- The shower-hose outlet under a bath mixer; it also holds the diverter's lower seat. Heights are from the mixer's inlet axes.
- Body, from below: boss face at −18; a recess 25.8 mm across with its floor at −15.5; a 22.6 mm plain bore to −13.3, its mouth opened to 23.3 mm by a lead-in; then M22 x 1 up to −8.5.
- A loose sleeve begins at −8.3 and must not be touched.
- Rubber poppet: 15.5 mm across, 12 mm at its foot, 4 mm thick. It rests with its foot at −12.5 and lifts 7 mm. The stem's head below it is 8.5 mm across and reaches −15.5.
- Hose nut: G1/2, about 10 mm long, tightened and undone by the user; the spigot must not turn with it.
- 10 bar, 80 °C, visible from below.
- 20,000 a year.

Undoing the hose must not undo the spigot, so it is tightened to about 25 N·m against a shoulder, with thread locker. The 25.6 mm flange bears on 88 mm² of the recess floor. The thread pulls with about 25 N·m / (0.17 × 22 mm) = 6.7 kN, which makes 76 MPa.

The upper end stops at −8.5, so the sleeve stays free. A pocket, 17 mm wide and 4 mm deep, holds the poppet, and its flat floor round a 10.3 mm bore is the seat. The stem's head fits through that bore.

An O-ring in a 20.2 mm groove just above the flange seals against the plain bore, squeezed 20%.

Spanner flats would show, so a 10 mm key drives it from inside. The hexagon is broached 10.1 mm across flats, to allow for plating, and ends in a 12 mm relief that takes the chips. Turned from brass CW617N bar and chromed.

CAD program (OpenSCAD, mm):

```openscad
// Hose spigot.

$fn = 96;
eps = 0.01;

G12 = [20.955, 1.814];
M22 = [22, 1];
BOSS_Z = -18;
FLOOR_Z = -8.5;
RECESS_D = 25.8;  // the hose spigot's flange is tightened against the floor of this recess
RECESS_Z = -15.5;
KEY_AF = 10.1;  // the hexagon takes a 10 mm key of ISO 2936 after plating
KEY_PILOT = 10.3;
SPIGOT_END = -29;
SPIGOT_FLANGE = RECESS_D - 0.2;
POPPET_BORE = 17;
LOWER_SEAT = -12.5;
KEY_RELIEF = [12, -17, -15];  // room for the broach's chips under the lower seat
SPIGOT_GROOVE = [20.2, RECESS_Z, RECESS_Z + 2.2];

// The end of a shaft at z; a negative size if the shaft lies below it.
function chamfered(d, z, size) = [[d - 2 * abs(size), z], [d, z + size]];

function reversed(points) = [for (i = [len(points) - 1 : -1 : 0]) points[i]];

SPIGOT_OUT = concat(
    chamfered(G12[0], SPIGOT_END, 1.2),
    [[G12[0], BOSS_Z], [SPIGOT_FLANGE, BOSS_Z]]
);
SPIGOT_HEAD = concat(
    chamfered(M22[0], FLOOR_Z, -0.7),
    [
        [M22[0], SPIGOT_GROOVE[2]],
        [SPIGOT_GROOVE[0], SPIGOT_GROOVE[2]],
        [SPIGOT_GROOVE[0], SPIGOT_GROOVE[1]],
        [SPIGOT_FLANGE, RECESS_Z]
    ]
);

// A solid of revolution from [diameter, z] points.
module turned(contour) {
    rotate_extrude()
        polygon(concat(
            [[0, contour[0][1]]],
            [for (p = contour) [p[0] / 2, p[1]]],
            [[0, contour[len(contour) - 1][1]]]
        ));
}

module relief() {
    translate([0, 0, KEY_RELIEF[1]])
        cylinder(d = KEY_RELIEF[0], h = KEY_RELIEF[2] - KEY_RELIEF[1]);
}

module key_socket() {
    translate([0, 0, SPIGOT_END - eps])
        cylinder(d = KEY_AF / cos(30), h = KEY_RELIEF[1] - SPIGOT_END + 2 * eps, $fn = 6);
}

module spigot() {
    difference() {
        turned(concat(SPIGOT_OUT, reversed(SPIGOT_HEAD)));
        translate([0, 0, SPIGOT_END - eps])
            cylinder(d = KEY_PILOT, h = FLOOR_Z - SPIGOT_END + 2 * eps);
        translate([0, 0, LOWER_SEAT])
            cylinder(d = POPPET_BORE, h = FLOOR_Z - LOWER_SEAT + eps);
        relief();
        key_socket();
    }
}

spigot();
```
